This piece props a 10 mm thick sample shelf from below along its centre line. Its rear end meets an upright plate, 56 mm high, through which two M5 screws come at 13 and 39 mm below the shelf's underside. The shelf reaches 198 mm forward of that plate and has one M3 screw coming down at 190 mm. At worst 50 N stands on the shelf's front edge. The surroundings are a dry laboratory enclosure; make two a year.

It is a cantilever, so its depth follows the bending moment: 53 mm at the upright plate, tapering to 11 mm at the nose. With 10 mm of thickness the stress peaks at about 3.3 MPa, some 47 mm from the nose where the section is still shallow. Strength is ample; the thickness is there for the screws.

The two M5 screws enter the rear end by 11.5 mm, and their threads keep 2.5 mm of metal on either side. The nose's 11 mm depth takes the M3 thread, whose drilled hole is 7.7 mm deep.

The outline is a plain four-sided shape milled from 10 mm 6061-T6 plate, with holes from two sides. It is 196 mm long and ends 2 mm behind the shelf's front edge, out of sight and out of the way of hands.

The part in CadQuery (millimetres):

```python
"""Shelf rib. The upright plate's front face is y = -7, the shelf's underside is z = 261, and forward is -y."""

import cadquery as cq

POCKET_DEEP = 3
SHELF_Z = 271
SHELF_T = 10
SHELF_FRONT = -205
SHELF_BACK_T = 10
SHELF_BACK_Z = 205
RIB_T = 10
SHELF_SCREW_Y = -197
RIB_SCREW_Z = (222, 248)
PITCH = {3: 0.5, 4: 0.7, 5: 0.8, 6: 1, 8: 1.25, 10: 1.5}


def tapped(body, plane, spots, m, engaged):
    """A blind thread for a screw that enters by `engaged`, with room for the tap's lead."""
    drill = round(m - PITCH[m] + 0.01, 1)
    return (
        body.copyWorkplane(plane)
        .pushPoints(spots)
        .cboreHole(drill, m, engaged + 1.6 * PITCH[m], engaged + 3.4 * PITCH[m])
    )


SHELF_UNDER = SHELF_Z - SHELF_T
SHELF_BACK_Y = POCKET_DEEP - SHELF_BACK_T

nose = SHELF_FRONT + 2
rib = (
    cq.Workplane("YZ")
    .polyline([
        (SHELF_BACK_Y, SHELF_UNDER),
        (nose, SHELF_UNDER),
        (nose, SHELF_UNDER - 11),
        (SHELF_BACK_Y, SHELF_BACK_Z + 3),
    ])
    .close()
    .extrude(RIB_T / 2, both=True)
)

back = cq.Workplane("ZX", origin=(0, SHELF_BACK_Y, 0))
rib = tapped(rib, back, [(z, 0) for z in RIB_SCREW_Z], 5, 11.5)

top = cq.Workplane("XY", origin=(0, 0, SHELF_UNDER))
rib = tapped(rib, top, [(0, SHELF_SCREW_Y)], 3, 6)

result = rib
```
